This cover closes the underside of a heavy-lift drone's nose against rain and carries two sensors on its outside: a pilot camera that looks forward and 42 degrees down, and a flat downward radar. In the airframe's frame (x forward, z up, mm) it meets the underside of a floor plate at z 668, which has M4 nuts at (376, ±50) and (292, ±118) and a cable sleeve at (385, 0); the camera's middle lies near (376, 0, 625) with M3 threads 13 to each side, and the radar's at (312, 0) with M3 threads at y ±30, with two thin leads going inside from the camera and one from the radar. It must start ahead of the frame's front wall at x 274, stay within x 410 and y ±170 and not hang below z 590, it sees rotor wash and knocks in handling, and 2,000 are needed a year.

Two light sensors and rain ask for a closed, tough shell rather than strength, so I injection-mould it in PC-ABS with a 2.2 mm wall, 2 mm round the screw wells.

It is a faceted tub 62 mm deep, from the plate at z 668 to a flat floor at z 606. The floor gives the radar a level seat. The front facet faces 42 degrees down, so the camera needs no bracket. Each sensor gets two 3.4 mm screw holes and one hole for its cabling, 8 mm for the camera and 10 mm for the radar.

Four hollow wells run from the sloping facets up to the rim. The M4 screws go in from below and bear on a 2.2 mm seat right under the plate, so tightening them doesn't bend the tub. The wells have 1.2 degrees of draft, and the outer edges are rounded to 2.5 mm.

The mould parts at the rim. The camera's holes lie across the draw on the sloped face, so they are drilled afterwards, which saves a slide.

The floor has a 5 mm drain hole at (348, 0). The tub's rim and the sensors' seats have no gasket, and the sensors cover every other hole in its floor and front, so without a drain, rain that creeps in, and condensation, would stand on the floor round the radar's lead. The radar ends at x 339, so the hole's edge is 6.5 mm clear of it. The hole lies along the draw and needs no slide.

The model, in build123d:

```python
"""Chin shell."""

import math
from collections import namedtuple
from build123d import *

CUT = Mode.SUBTRACT
UP, DOWN = (0, 0, 1), (0, 0, -1)
BOTH = (1, -1)
Drilling = namedtuple("Drilling", "at along d depth kind")  # kind: drill, point (blind), flat, ream, tap, tap through


def holes(points, along, d, depth, kind="drill"):
    return [Drilling(Vector(p), Vector(along).normalized(), d, depth, kind) for p in points]


def polar(r, angle):
    return r * math.cos(math.radians(angle)), r * math.sin(math.radians(angle))


def tan(angle):
    return math.tan(math.radians(angle))


FRAME_Z = 670
FRAME_FRONT = 274
FLOOR_T = 2
SHELL = 2.2
CHIN_Z = 606
NOSE_BELT = [(405, 0, 0), (405, 60, 39), (352, 126, 61)]  # x, y and heading of the upright facets at the seam
CHIN_SLOPES = [((404, 0, 656), 0, -42), ((378, 93, 654), 40, -42), ((314, 147, 654), 68, -48), ((FRAME_FRONT + 2, 0, 668), 180, -8)]
CHIN_WELLS = [(x, side * y) for x, y in ((376, 50), (292, 118)) for side in BOTH]
CHIN = Plane(CHIN_SLOPES[0][0], (0, 1, 0), (1, 0, tan(CHIN_SLOPES[0][2])))
CHIN = CHIN.shift_origin(CHIN.from_local_coords((0, -42, 0)))  # the pilot camera's seat
CAMERA_SCREW = 13
ALTIMETER_X = 312
ALTIMETER_SCREW = 30
CHIN_DRAIN = (348, 0)  # in the floor, between the radar and the front facet
CHIN_HOLES = (holes([CHIN.from_local_coords((side * CAMERA_SCREW, 0, 0)) for side in BOTH], -CHIN.z_dir, 3.4, SHELL + 0.5)
              + holes([CHIN.origin], -CHIN.z_dir, 8, SHELL + 0.5))


def outline(points):
    """A sketch through corners (x, y), or (x, y, radius) where the corner is rounded."""
    if sum(a[0] * b[1] - b[0] * a[1] for a, b in zip(points, points[1:] + points[:1])) < 0:
        points = points[::-1]
    corners, runs = [Vector(*p[:2]) for p in points], []
    for k, here in enumerate(corners):
        radius = points[k][2] if len(points[k]) > 2 else 0
        back, ahead = (corners[k - 1] - here).normalized(), (corners[(k + 1) % len(points)] - here).normalized()
        if radius:
            half = math.radians(back.get_angle(ahead)) / 2
            reach, middle = radius / math.tan(half), (back + ahead).normalized() * (radius / math.sin(half) - radius)
            runs.append((here + back * reach, here + middle, here + ahead * reach))
        else:
            runs.append((here,))
    return joined(runs)


def joined(runs):
    """The sketch inside a chain of points and three-point arcs."""
    edges = []
    for run, following in zip(runs, runs[1:] + runs[:1]):
        if len(run) == 3:
            edges.append(Edge.make_three_point_arc(*run))
        if (following[0] - run[-1]).length > 1e-6:
            edges.append(Edge.make_line(run[-1], following[0]))
    return Face(Wire(edges))


def box(x0, x1, y0, y1, r=0):
    return outline([(x0, y0, r), (x1, y0, r), (x1, y1, r), (x0, y1, r)])


def disc(d, x=0, y=0):
    return Face(Wire.make_circle(d / 2, Plane((x, y, 0))))


def prism(sketch, z0, z1, draft=0, on=Plane.XY):
    """The sketch extruded from z0 to z1 above a plane, narrowing by the draft."""
    solid = extrude(sketch, abs(z1 - z0), dir=UP, taper=draft, mode=Mode.PRIVATE).solid()
    return (solid if z1 > z0 else solid.mirror(Plane.XY)).moved(on.location * Pos(0, 0, z0))


def turned(profile, on=Plane.XY):
    """A profile of (radius, height) revolved about a plane's normal."""
    return Solid.revolve(outline(profile).moved(Plane.XZ.location), 360, Axis.Z).moved(on.location)


def rise(sketch, z0, z1, draft=0, mode=Mode.ADD, on=Plane.XY):
    add(prism(sketch, z0, z1, draft, on), mode=mode)


def drill(drillings):
    """Cuts holes from 1 mm above their mouths; a thread is drawn at its major diameter."""
    add([turned([(0, -1), (h.d / 2, -1), (h.d / 2, h.depth), (0, h.depth + 0.3 * h.d * (h.kind == "point"))], Plane(h.at, z_dir=h.along)) for h in drillings], mode=CUT)


def faceted(block, facets, wall=0):
    """A block trimmed by facets (point, heading, rise) and their mirror images, each moved inward by the wall."""
    for (x, y, z), heading, climb in facets:
        for side in BOTH if heading % 180 else (1,):
            normal = Vector(*polar(1, side * heading), tan(climb)).normalized()
            block = block.split(Plane(Vector(x, side * y, z) - normal * wall, z_dir=normal), Keep.BOTTOM)
    return block


def chin_body(wall=0):
    belt_line = [((x, y, FRAME_Z - FLOOR_T), heading, -2) for x, y, heading in NOSE_BELT]
    hull = faceted(prism(box(100, 500, -250, 250), CHIN_Z + wall, FRAME_Z - FLOOR_T + bool(wall)), belt_line + CHIN_SLOPES + [((0, 160, FRAME_Z), 90, -2)], wall)
    return hull if wall else hull.fillet(2.5, hull.edges().filter_by(lambda e: e.bounding_box().min.Z < FRAME_Z - FLOOR_T - 1))


raw = False

rim = FRAME_Z - FLOOR_T
with BuildPart() as shell:
    add(chin_body())
    with BuildPart(mode=CUT):
        add(chin_body(SHELL))
        with Locations(*CHIN_WELLS):
            rise(disc(15.4), CHIN_Z - 1, rim, 1.2, CUT)
    with Locations(*CHIN_WELLS):
        rise(disc(11.4), CHIN_Z - 1, rim - SHELL, 1.2, CUT)
    drill(holes([(*p, rim) for p in CHIN_WELLS], DOWN, 4.5, SHELL) + holes([(ALTIMETER_X, 0, CHIN_Z + SHELL)], DOWN, 10, SHELL)
          + holes([(ALTIMETER_X, side * ALTIMETER_SCREW, CHIN_Z + SHELL) for side in BOTH], DOWN, 3.4, SHELL)
          + holes([(*CHIN_DRAIN, CHIN_Z + SHELL)], DOWN, 5, SHELL))
    if not raw:
        drill(CHIN_HOLES)

result = shell.part
```
